The tilting frame of a dental mill has a key hole in its underside, used only when a reducer is fitted or taken off. This part shuts it against abrasive dust and air jets, and must come off for service.

Datum: centre of the frame; x right, y rearward, mm.
- Frame underside: x ±90, y ±88, front corners rounded 38; opening 152 square, corners rounded 28.
- Key hole: 3.8 across at (8.5, 85.3).
- Threads in the underside: M3 at (±83, 80), M2.5 at (±85, -50).
- Behind the frame, from y 88, a drive mount reaches lower than the underside.
- A chuck ring and the spindle move in the opening, which must stay free.
- No load but its own weight.
- 1,000 a year.

A flat U is enough: a rear bar over the key hole, and two arms along the frame's sides to the front threads. It is laser cut from stainless 304, whose cut edges need no coating where dust would wear it away.

The bar runs from y 79 to 87.7. It covers the hole with 0.5 mm to spare at the rear and stays 0.3 mm off the drive mount. Its inner edge lies 3 mm behind the edge of the frame's opening, and the arms lie 4 mm outside it, so nothing reaches into the ring's space.

The arms are 10 mm wide. Their round tips are centred on the M2.5 threads, where the frame's front corners begin to curve.

The sheet is 1.52 mm thick. The tips are countersunk for M2.5 heads, and a 5.5 mm countersink over a 2.9 mm hole is 1.3 mm deep; a 0.9 mm sheet could not hold it. The rear screws pass through 3.4 mm holes.

The model, in FreeCAD:

```python
"""Under plate. x and y are the frame's; z = 0 is the plate's lower face, where the countersinks open, and its upper face lies against the frame."""

import math

import FreeCAD as App
import Part
from FreeCAD import Vector

CLEAR = {2.5: 2.9, 3: 3.4, 4: 4.5}
WALL_T = 1.52
SEAM = 0.3
CORNER = 3
PLATE_SINK = 5.5
FRAME_X = 90
FRAME_Y = 88
INSIDE = 76
UNDER_SCREWS, UNDER_TIP, UNDER_W = [(-83, 80), (83, 80)], -55, 10
UNDER_ENDS = [(side * (FRAME_X - UNDER_W / 2), UNDER_TIP + UNDER_W / 2) for side in (-1, 1)]  # screwed flush


def line(a, b):
    return Part.LineSegment(Vector(*a), Vector(*b)).toShape()


def arc(a, b, c):
    return Part.Arc(Vector(*a), Vector(*b), Vector(*c)).toShape()


def countersinks(places):
    """Holes through a wall for M2.5 countersunk screws."""
    r, sink_r = CLEAR[2.5] / 2, PLATE_SINK / 2
    tools = []
    for x, y in places:
        shank = Part.makeCylinder(r, WALL_T, Vector(x, y, 0))
        head = Part.makeCone(sink_r, r, sink_r - r, Vector(x, y, 0))  # 90 degrees
        tools.append(shank.fuse(head))
    return tools


inner = FRAME_X - UNDER_W
end_y = UNDER_TIP + UNDER_W / 2
end_x = FRAME_X - UNDER_W / 2
top = FRAME_Y - SEAM
inner_top = INSIDE + 3
radius = 20
bend_x, bend_y = inner - radius, inner_top - radius
diagonal = radius * math.sqrt(0.5)

outline = Part.Wire([
    arc((-FRAME_X, end_y), (-end_x, UNDER_TIP), (-inner, end_y)),
    line((-inner, end_y), (-inner, bend_y)),
    arc((-inner, bend_y), (-bend_x - diagonal, bend_y + diagonal), (-bend_x, inner_top)),
    line((-bend_x, inner_top), (bend_x, inner_top)),
    arc((bend_x, inner_top), (bend_x + diagonal, bend_y + diagonal), (inner, bend_y)),
    line((inner, bend_y), (inner, end_y)),
    arc((inner, end_y), (end_x, UNDER_TIP), (FRAME_X, end_y)),
    line((FRAME_X, end_y), (FRAME_X, top - CORNER)),
    line((FRAME_X, top - CORNER), (FRAME_X - CORNER, top)),
    line((FRAME_X - CORNER, top), (-FRAME_X + CORNER, top)),
    line((-FRAME_X + CORNER, top), (-FRAME_X, top - CORNER)),
    line((-FRAME_X, top - CORNER), (-FRAME_X, end_y)),
])
plate = Part.Face(outline).extrude(Vector(0, 0, WALL_T))

screws = [Part.makeCylinder(CLEAR[3] / 2, WALL_T, Vector(x, y, 0)) for x, y in UNDER_SCREWS]
for tool in screws + countersinks(UNDER_ENDS):
    plate = plate.cut(tool)

result = plate
Part.show(result)
```
